Small plush prizes, 30 N in all, are shown on this shelf at the back of a lit glass showcase, and they must stay visible and not fall off when the machine is shoved. Measure x outward from the machine's middle, y forward from the mirror behind, and z from the bracket tops. Two steel brackets offer flat tops at x = 0 to 24 and 842 to 866, from y = 87 to 160, each with a 2.6 mm hole at x = 14.3 and 852.5, y = 132. Steel uprights fill x = 0 to 32 and 835 to 899 as far forward as y = 87. A neighbouring shelf begins at x = 0, side glass stands at x = 885, and a moving claw passes at y = 180. 400 are needed a year.

A flat 4 mm sheet, 170 wide, cannot span the 818 mm between brackets: with I = 170 × 4³ / 12 = 907 mm⁴ and E = 3000 MPa, 30 N would make it sag by almost 80 mm. Lips solve that and hold the prizes too. The front one is 110 high and alone brings some 440 000 mm⁴. A rear lip of 40 stiffens the edge that hangs behind the brackets. I expect a few millimetres of sag there, to be tested.

Frosted acrylic lets light and colour through. It is laser-cut flat, then bent hot along two lines with a 4 mm inside radius.

The shelf is 881.5 long and 170 deep, and stops 8 mm short of the claw's path. Notches through floor and rear lip clear the uprights by 2 mm, with 2 mm radii so that no crack starts. Two 5 mm holes give the 3.5 mm screws room, as acrylic grows when it is warm.

The model, in build123d:

```python
"""Left shelf. Outward is -x here, and y runs to the rear, with the mirror's face at y = 432; z = 0 is the bracket tops."""

import math
from functools import cache
from build123d import *

SHEET = 1.2
PASS = 4
HALF_W = 900
IN_W = HALF_W - SHEET
BACK_Y = 435
UPRIGHT_W = 64
UPRIGHT_Y = 345
UPRIGHT_X = IN_W - UPRIGHT_W / 2
SHELF_Y = 260
SHELF_T = 4
SHELF_LIP = 110
SHELF_END = 882
SHELF_REAR_LIP = 40  # a low lip between the uprights stiffens the rear edge
BRACKET_SCREW = (14, 300)
BRACKET_X = 0.3  # each bracket's edge lies so far off the middle of its upright
MIRROR_T = 3
X, Y, Z = Vector(1, 0, 0), Vector(0, 1, 0), Vector(0, 0, 1)


def outline(corners):
    """A face through corners (u, v), or (u, v, radius) where they are round."""
    runs = []
    for before, corner, after in zip([corners[-1], *corners], corners, [*corners[1:], corners[0]]):
        at = Vector(*corner[:2])
        if len(corner) < 3 or not corner[2]:
            runs.append((at,))
            continue
        back, on = (Vector(*before[:2]) - at).normalized(), (Vector(*after[:2]) - at).normalized()
        half, radius = math.acos(back.dot(on)) / 2, corner[2]
        reach, rise = radius / math.tan(half), radius / math.sin(half) - radius
        runs.append((at + back * reach, at + (back + on).normalized() * rise, at + on * reach))
    edges = []
    for run, following in zip(runs, [*runs[1:], runs[0]]):
        if len(run) == 3:
            edges.append(Edge.make_three_point_arc(*run))
        if (following[0] - run[-1]).length > 1e-6:
            edges.append(Edge.make_line(run[-1], following[0]))
    return Face(Wire(edges))


def folded(points, t=SHEET, radius=None):
    """The section of a sheet that lies to the left of the way through points; a third number is that bend's inside radius."""
    ways = [(Vector(*b[:2]) - Vector(*a[:2])).normalized() for a, b in zip(points, points[1:])]
    near, far = [], []
    for point, arriving, leaving in zip(points, [ways[0], *ways], [*ways, ways[-1]]):
        shift = Z.cross(arriving + leaving) * (t / (1 + arriving.dot(leaving)))
        turn, inside = arriving.cross(leaving).Z, point[2] if len(point) > 2 else radius or t
        radii = (0, 0) if abs(turn) < 1e-9 else (inside + t, inside) if turn > 0 else (inside, inside + t)
        near.append((point[0], point[1], radii[0]))
        far.append((point[0] + shift.X, point[1] + shift.Y, radii[1]))
    return outline(near + far[::-1])


def rect(u0, u1, v0, v1, r=0):
    return outline([(u0, v0, r), (u1, v0, r), (u1, v1, r), (u0, v1, r)])


def discs(d, spots=((0, 0),)):
    return [Face(Wire.make_circle(d / 2, Plane((u, v, 0)))) for u, v in spots]


def pad(faces, axis, start, end, mode=Mode.ADD, turn=0):
    """Extrudes faces from start to end along "x" (drawn in y, z), "y" (in x, z) or "z" (in x, y), turned about z."""
    plane, way = {"x": (Plane.YZ.offset(start), X), "y": (Plane.XZ.offset(-start), Y), "z": (Plane.XY.offset(start), Z)}[axis]
    faces = faces if isinstance(faces, list) else [faces]
    extrude([Rot(0, 0, turn) * (plane.location * face) for face in faces], amount=end - start, dir=way.rotate(Axis.Z, turn), mode=mode)


def cut(faces, axis, start, end, turn=0):
    pad(faces, axis, start, end, Mode.SUBTRACT, turn)


def holes(d, spots, axis, start, end, turn=0):
    cut(discs(d, spots), axis, start, end, turn)


def other_hand(shape):
    """The mirror image of a piece, as a piece of its own."""
    with BuildPart() as part:
        add(shape)
        mirror(about=Plane.YZ, mode=Mode.REPLACE)
    return part.part


SHELF_SCREWS = [(BRACKET_X + BRACKET_SCREW[0], BRACKET_SCREW[1]), (UPRIGHT_X - BRACKET_X - BRACKET_SCREW[0], BRACKET_SCREW[1])]


@cache
def make_right_shelf():
    with BuildPart() as part:
        rear = BACK_Y - MIRROR_T - 2
        pad(folded([(SHELF_Y, SHELF_LIP), (SHELF_Y, 0), (rear, 0), (rear, SHELF_REAR_LIP)], SHELF_T), "x", 0.5, SHELF_END)
        cut([rect(x - UPRIGHT_W / 2 - 2, x + UPRIGHT_W / 2 + 2, UPRIGHT_Y - 2, BACK_Y, 2) for x in (0, UPRIGHT_X)], "z", 0, SHELF_REAR_LIP)
        holes(PASS + 1, SHELF_SCREWS, "z", 0, SHELF_T)
    return part.part


@cache
def make_left_shelf():
    return other_hand(make_right_shelf())


result = make_left_shelf()
```
